This lid closes the top of a small electric aircraft's body, over its batteries and power board. 120 a year. Datum: x from the centre line, y aft from the tip of the nose probe, z from the ground.

- Two packs lift straight out: together 189 wide with their gap, 192 with straps, from y 273.5 to 483.5.
- The board behind them, 150 wide, reaches y 588 and must be accessible.
- The frame under the lid's edge needs 8 outside that edge and 7 inside it. It must fit between side webs at x ±115.5 and ahead of a bulkhead at y 622.5.
- The outer face continues the body's curved surface, which crests at z 241 on the centre line and 231 at x ±80. The body skin round it is ABS.
- A stiffening ring, a front tongue and a soft foam seal 5 wide, drawn separately, go under it. The seal is squeezed from 4 to 2.6 on the frame's ledge, and rubber washers seal the screws.
- Cruise suction is about 300 Pa. Rain, and sun on 40 °C days.

The packs set the width. At 208 the lid leaves 194 inside the frame's ledge, just enough for packs and straps, and the frame's outer edge at ±112 still clears the webs. It runs from y 185 to 612, with a half-elliptical front and rear corners of 18.

I form it from ABS sheet over a one-sided tool. At 120 a year a hard mould would not pay, and the same plastic as the skin round it keeps the edge gap even as both warm up. Bare ABS turns brittle in sunlight, so the lid is painted white, which also keeps it cooler.

The wall is 1 mm. Suction over 0.085 m² is only about 26 N. The squeezed seal pushes up harder: if its foam takes 10 kPa, 5 by 1160 of it gives about 58 N, so 84 N in all. The ring underneath must give the stiffness for that, which is still to be proved: on the first lid, with the screws tight, a strip of paper shut in the seal must be gripped midway between screws, along both sides and the rear edge, also while the lid is pulled up with 26 N.

Six holes of 4.5 take M4 screws, drilled square to the surface. They sit at y 254, 505 and 598, ahead of and behind the packs, because at x ±90 a boss beside the packs would block their way out.

The model, in build123d:

```python
"""Hatch."""

import math
from bisect import bisect
from collections import namedtuple
from functools import cache
from build123d import *

Row = namedtuple("Row", "x lead trail parting crown belly above below full washout reflex", defaults=(0, 0))
SEAM_X = 205
TIP_X = 1015
BODY_ROWS = [
    Row(0, 10, 735, 154, 241, 97, 16, 31, 2.4),
    Row(20, 22, 735, 154, 240, 98, 13, 25, 2.3),
    Row(45, 62, 735, 155, 237, 101, 4, 8, 1.9),
    Row(80, 135, 735, 159, 231, 110, 1.4, 1.4, 1.2),
    Row(120, 222, 712, 165, 221, 125, 1.3, 1.3, 0.7),
    Row(160, 298, 684, 170, 210, 138, 1.2, 1.2, 0.3),
    Row(SEAM_X, 343, 678, 173, 200, 147, 1.1, 1.1, 0),
]
TIP_ROW = Row(TIP_X, 670, 850, 180, 191, 168, 1.1, 1.1, 0, 9, 6)  # the chord, and the washout and reflex that trim the wing
LOFT_X = SEAM_X + 28
UP = 1
SKIN = 1
M4_CLEAR = 4.5
HATCH_HALF, HATCH_BROW, HATCH_SHOULDER, HATCH_END, HATCH_R = 104, 185, 258, 612, 18
THUMB_SCREWS = [(s * x, y) for x, y in ((HATCH_HALF - 14, HATCH_END - 14), (HATCH_HALF - 13, 505)) for s in (-1, 1)]
BROW_SCREWS = [(s * (HATCH_HALF - 13), 254) for s in (-1, 1)]  # ahead of the packs, which lift out between these and the thumb screws
HATCH_SCREWS = THUMB_SCREWS + BROW_SCREWS


def faired(rows, x, first=None, last=None):
    """The row at x, on fair curves through the given rows that never overshoot them."""
    rates = [[(v - u) / (b[0] - a[0]) for u, v in zip(a, b)] for a, b in zip(rows, rows[1:])]
    between = [[2 * p * q / (p + q) if p * q > 0 else 0 for p, q in zip(a, b)] for a, b in zip(rates, rates[1:])]
    slopes = [first or rates[0], *between, last or rates[-1]]
    k = min(bisect([r[0] for r in rows], x), len(rows) - 1) - 1
    h = rows[k + 1][0] - rows[k][0]
    t = (x - rows[k][0]) / h
    return [(1 + 2 * t) * (1 - t) ** 2 * a + t * (1 - t) ** 2 * h * p + t * t * (3 - 2 * t) * b + t * t * (t - 1) * h * q
            for a, b, p, q in zip(rows[k], rows[k + 1], slopes[k], slopes[k + 1])]


@cache
def row(x):
    """The body is level at its middle and blends into the straight taper of the wing."""
    root = BODY_ROWS[-1]
    taper = [(b - a) / (TIP_X - SEAM_X) for a, b in zip(root, TIP_ROW)]
    if abs(x) >= SEAM_X:
        return Row(*(a + s * (abs(x) - SEAM_X) for a, s in zip(root, taper)))
    return Row(*faired(BODY_ROWS, abs(x), [1] + [0] * (len(root) - 1), taper))


def aerofoil(w, depth, edge, full=0):
    """Half thickness at w, the root of the share of the chord."""
    def swell(v):
        return v * (1 - v * v) * (1 + full * v * v)
    crest = math.sqrt(2 / (3 * (1 - full) + math.sqrt(9 * (1 - full) ** 2 + 20 * full)))
    return (depth - edge * crest ** 4) * swell(w) / swell(crest) + edge * w ** 4


def rise(r, w):
    """How far the section's middle line lies above its leading edge."""
    return r.washout * w ** 2 + r.reflex * w ** 8


def outside(x, w, side):
    r = row(x)
    depth, edge = (r.crown - r.parting, r.above) if side == UP else (r.parting - r.belly, r.below)
    return r.lead + (r.trail - r.lead) * w * w, r.parting + rise(r, w) + side * aerofoil(w, depth, edge, r.full)


def under(x, w, side, depth):
    """y and z of the surface that lies depth under the outside."""
    y, z = outside(x, w, side)
    wy, wz = (b - a for a, b in zip(outside(x, w - 0.0001, side), outside(x, w + 0.0001, side)))
    xy, xz = ((b - a) / 0.02 for a, b in zip(outside(x - 0.01, w, side), outside(x + 0.01, w, side)))
    ny, nz = side * wz / math.hypot(wy, wz), -side * wy / math.hypot(wy, wz)
    reach = depth * math.hypot(1, xy * ny + xz * nz)
    return y + reach * ny, z + reach * nz


def solve(short, a, b):
    """Where short() stops being true, between a and b."""
    for _ in range(26):
        middle = (a + b) / 2
        a, b = (middle, b) if short(middle) else (a, middle)
    return middle


def station(x, y, side, depth=0):
    return solve(lambda w: under(x, w, side, depth)[0] < y, 0, 1.1)


def height(x, y, side, depth=0):
    return under(x, station(x, y, side, depth), side, depth)[1]


def seat(x, y, side, depth=0):
    """A place on the skin, or depth under it, with its z pointing outward."""
    along_x = Vector(1, 0, height(x + 0.5, y, side) - height(x - 0.5, y, side))
    along_y = Vector(0, 1, height(x, y + 0.5, side) - height(x, y - 0.5, side))
    out = along_x.cross(along_y).normalized() * side
    return Location(Plane(Vector(x, y, height(x, y, side)) - out * depth, x_dir=along_x, z_dir=out))


def steps(a, b, count):
    return [a + (b - a) * i / count for i in range(count + 1)]


def spline(points):
    return Edge.make_spline([Vector(p) for p in points], parameters=list(range(len(points))))


def contour(x, side, depth, front=None, back=None):
    """The section's curve at x, from the leading edge or y = front to the trailing edge or y = back."""
    a, b = station(x, front, side, depth) if front else 0, station(x, back or row(x).trail, side, depth)
    return spline([(x, *under(x, w, side, depth)) for w in steps(a, b, 20)])


def stations(x0, x1):
    """The wing is ruled from end to end; the body needs a section every 7 mm."""
    return [x0, x1] if x0 >= SEAM_X else steps(x0, x1, 2 * round((x1 - x0) / 14))


def lofted(sections):
    return Solid.make_loft(sections, ruled=len(sections) == 2)


@cache
def shell(side, x0, x1):
    """A whole skin. Its nose ends in the land, one sheet high, that trimming leaves."""
    sections = []
    for x in stations(x0, x1):
        parting = row(x).parting
        land = outside(x, solve(lambda w: side * (outside(x, w, side)[1] - parting) < SKIN, 0, 0.3), side)[0]
        outer, inner, heel = contour(x, side, 0, land), contour(x, side, SKIN), Vector(x, land, parting)
        sections.append(Wire([outer, Edge.make_line(outer @ 1, inner @ 1), inner, Edge.make_line(inner @ 0, heel), Edge.make_line(heel, outer @ 0)]))
    return lofted(sections)


def prism(sketch):
    """An outline in plan, drawn up through the whole aircraft."""
    with BuildPart() as part:
        extrude(sketch, amount=300, dir=(0, 0, 1))
    return part.part


def hatch_plan(grow=0):
    half, end = HATCH_HALF + grow, HATCH_END + grow
    with BuildSketch() as plan:
        with BuildLine():
            EllipticalCenterArc((0, HATCH_SHOULDER), half, HATCH_SHOULDER - HATCH_BROW + grow, start_angle=180, arc_size=180)
            FilletPolyline((half, HATCH_SHOULDER), (half, end), (-half, end), (-half, HATCH_SHOULDER), radius=HATCH_R + grow)
        make_face()
    return plan.sketch


with BuildPart() as part:
    add(shell(UP, -LOFT_X, LOFT_X))
    add(prism(hatch_plan()), mode=Mode.INTERSECT)
    with Locations([seat(*at, UP) for at in HATCH_SCREWS]):
        Cylinder(M4_CLEAR / 2, 10, mode=Mode.SUBTRACT)

result = part.part
```
